- One half of the frame that holds a row of nine free rollers in a 100 mm wheel. Datum: the plane of the roller pins, z = 0, with this part's outer side toward +z.
- Rollers: 19 mm across and long, on sleeves 20.2 mm long. Their steel pins, 3 x 26 mm, lie tangent at 40.5 mm radius, every 40 degrees.
- The other half closes on z = 0 from below. Its spokes end at 44.8 mm radius and are 6 mm deep; their ends should be covered.
- A 21.8 mm pilot runs through the middle, and a flat cap lies on the outer face at z 6.
- Six M4 bolts on a 24 mm radius. Three of them have heads, 7 mm across and 4 mm high, that must sink below the cap. On the wheel's far side the same part holds 7 mm nuts.
- 49 N may rest on one roller.
- Grit, oil, water; 1,600 a year.

With all nine pins in one plane, I part the mould there. Each pin then lies in a half-round 3.1 mm seat that pulls straight out. At 1,600 a year a mould pays, and glass-filled nylon stands oil. The seat pressure is low: 24.5 N on 3 x 2.6 mm is 3 MPa.

The windows are 20.8 mm wide, 0.3 mm clear of the sleeve at each end, with their floor at 30 mm radius, 1 mm below the roller. The spokes end at 46.6 mm, so 3.4 mm of tread stands proud of them. A 1.3 mm lip on each tip reaches down over the other half's spoke and hides the joint.

The body is 6 mm thick, too much for even cooling, so six pockets from the inner side leave a 2.5 mm floor, and each spoke has a triangular sinking. Hexagon pockets, 7.3 mm across and 4.2 mm deep, take either a nut or a round bolt head. Draft is 1 degree.

The part in FreeCAD (millimetres):

```python
"""Wheel disc."""

import math
import FreeCAD as App
import Part
from FreeCAD import Vector

WHEEL_D = 100
ROLLERS = 9
ROLLER_D = 19
PITCH = 360 / ROLLERS
PIN_R = (WHEEL_D - ROLLER_D) / 2
SEAT_D = 3.1
SEAT_L = 26.4
SPOKE_R = 46.6
SPOKE_HALF = 6
TIP_T = 1.3
WINDOW_W, WINDOW_FLOOR, WINDOW_R = 20.8, 30, 3
DIMPLE_FROM, DIMPLE_RIM, DIMPLE_DEPTH = 33.8, 1.6, 2
WHEEL_BORE, BOLT_R, BOLT_HOLE, EYE_D, EYE_R = 22, 24, 4.4, 6, 23.5
CORE_IN = 13.4
CORE_OUT = 27.2
CORE_RIB = 2
CORE_FLOOR = 2.5
CORE_R, ROOT_R = 1.6, CORE_FLOOR / 2  # upright corners of the pockets; round at their floors
NUT_FLATS, NUT_DEPTH, NUT_BOSS = 7.3, 4.2, 5.6  # hexagon pockets for M4 nuts and bolt heads
DRAFT = 1
ORIGIN, AXIS = Vector(0, 0, 0), Vector(0, 0, 1)


def flare(height):
    return height * math.tan(math.radians(DRAFT))


def polar(shape, count, start=0):
    """Copies of a shape, evenly spaced about Z."""
    return [shape.rotated(ORIGIN, AXIS, start + 360 / count * k) for k in range(count)]


def arc(p, q, centre):
    """The shorter arc from p to q about a centre."""
    middle = centre + ((p - centre) + (q - centre)).normalize() * (p - centre).Length
    return Part.Arc(p, middle, q).toShape()


def outline(points, radius, less, z):
    """A wire at height z through counterclockwise corners (x, y), rounded, then drawn in by less."""
    corners = [Vector(x, y, 0) for x, y in points]
    rounds = []
    for i, p in enumerate(corners):
        u = (corners[i - 1] - p).normalize()
        v = (corners[(i + 1) % len(corners)] - p).normalize()
        inward = (u + v).normalize()
        centre = p + inward * (radius / u.cross(inward).Length)
        start = centre + Vector(-u.y, u.x, 0) * (radius - less)
        end = centre + Vector(v.y, -v.x, 0) * (radius - less)
        rounds.append((start, end, centre))
    edges = []
    for i, (start, end, centre) in enumerate(rounds):
        edges.append(arc(start, end, centre))
        edges.append(Part.makeLine(end, rounds[(i + 1) % len(rounds)][0]))
    wire = Part.Wire(edges)
    wire.translate(Vector(0, 0, z))
    return wire


def windows():
    """The nine windows for the rollers; they narrow toward the plane of the pins."""
    w = WINDOW_W / 2
    points = [(WINDOW_FLOOR, -w), (WHEEL_D / 2, -w), (WHEEL_D / 2, w), (WINDOW_FLOOR, w)]
    more = flare(SPOKE_HALF)
    middle = outline(points, WINDOW_R, 0, 0)
    upper = Part.makeLoft([middle, outline(points, WINDOW_R, -more, SPOKE_HALF)], True, True)
    lower = Part.makeLoft([outline(points, WINDOW_R, -more, -SPOKE_HALF), middle], True, True)
    return polar(upper, ROLLERS), polar(lower, ROLLERS)


def dimples(tip):
    """The triangular sinking in the side of each spoke."""
    end = tip - DIMPLE_RIM
    half = (end - DIMPLE_FROM) * math.tan(math.radians(PITCH / 2))
    points = [(DIMPLE_FROM, 0), (end, -half), (end, half)]
    floor = outline(points, 0.6, flare(DIMPLE_DEPTH), SPOKE_HALF - DIMPLE_DEPTH)
    one = Part.makeLoft([floor, outline(points, 0.6, 0, SPOKE_HALF)], True, True)
    return polar(one, ROLLERS, PITCH / 2)


def core_section(boss, z):
    """The outline of a core at height z, symmetric about X, with a rib and a boss at 30 degrees on either side."""
    r = CORE_R - flare(z)
    along = Vector(math.cos(math.radians(30)), math.sin(math.radians(30)), 0)
    to_rib = Vector(-along.y, along.x, 0)
    bolt = along * BOLT_R

    # centres of the corner rounds: rim to boss, boss to rib, rib to hub
    rim, near, side = CORE_OUT - CORE_R, boss + CORE_R, CORE_RIB / 2 + CORE_R
    u = (rim ** 2 + BOLT_R ** 2 - near ** 2) / (2 * BOLT_R)
    a = along * u - to_rib * math.sqrt(rim ** 2 - u ** 2)
    b = along * (BOLT_R - math.sqrt(near ** 2 - side ** 2)) - to_rib * side
    c = along * math.sqrt((CORE_IN + CORE_R) ** 2 - side ** 2) - to_rib * side

    points = [
        a + a * (r / a.Length),
        a + (bolt - a) * (r / near),
        b + (bolt - b) * (r / near),
        b + to_rib * r,
        c + to_rib * r,
        c - c * (r / c.Length),
    ]
    centres = [a, bolt, b, None, c]

    def flip(v):
        return None if v is None else Vector(v.x, -v.y, v.z)

    points += [flip(p) for p in reversed(points)]
    centres = centres + [ORIGIN] + [flip(p) for p in reversed(centres)] + [ORIGIN]
    edges = []
    for i, centre in enumerate(centres):
        p, q = points[i], points[(i + 1) % len(points)]
        edges.append(Part.makeLine(p, q) if centre is None else arc(p, q, centre))
    wire = Part.Wire(edges)
    wire.translate(Vector(0, 0, z))
    return wire


def core(depth, boss):
    """One of six pockets between the bolt bosses, which keep the walls even; it rises from z = 0."""
    pocket = Part.makeLoft([core_section(boss, z) for z in (0, depth)], True)
    return pocket.makeFillet(ROOT_R, [e for e in pocket.Edges if e.CenterOfMass.z > depth - 0.01])


def nut_section(less, z):
    radius = (NUT_FLATS / 2 - less) / math.cos(math.radians(30))
    angles = [math.radians(60 * k) for k in range(6)]
    points = [Vector(BOLT_R + radius * math.cos(t), radius * math.sin(t), z) for t in angles]
    return Part.makePolygon(points + points[:1])


def pin_seats():
    seat = Part.makeCylinder(SEAT_D / 2, SEAT_L, Vector(PIN_R, -SEAT_L / 2, 0), Vector(0, 1, 0))
    return polar(seat, ROLLERS)


h, lean, lip = SPOKE_HALF, flare(SPOKE_HALF), SPOKE_R - TIP_T
profile = [(0, 0), (lip, 0), (lip + lean, -h), (SPOKE_R - lean, -h), (SPOKE_R, 0), (SPOKE_R - lean, h), (0, h), (0, 0)]
disc = Part.Face(Part.makePolygon([Vector(r, 0, z) for r, z in profile])).revolve(ORIGIN, AXIS, 360)

for tools in windows():
    disc = disc.cut(tools)
disc = disc.cut(dimples(SPOKE_R))
disc = disc.cut(polar(core(SPOKE_HALF - CORE_FLOOR, NUT_BOSS), 6, 30))

nut = Part.makeLoft([nut_section(flare(NUT_DEPTH), h - NUT_DEPTH), nut_section(0, h)], True, True)
disc = disc.cut(polar(nut, 6))

for d, radius, count, start in ((WHEEL_BORE, 0, 1, 0), (BOLT_HOLE, BOLT_R, 6, 0), (EYE_D, EYE_R, 6, 30)):
    hole = Part.makeCone(d / 2, d / 2 + flare(SPOKE_HALF), SPOKE_HALF, Vector(radius, 0, 0))
    disc = disc.cut(polar(hole, count, start))
disc = disc.cut(pin_seats())

result = disc
Part.show(result)
```
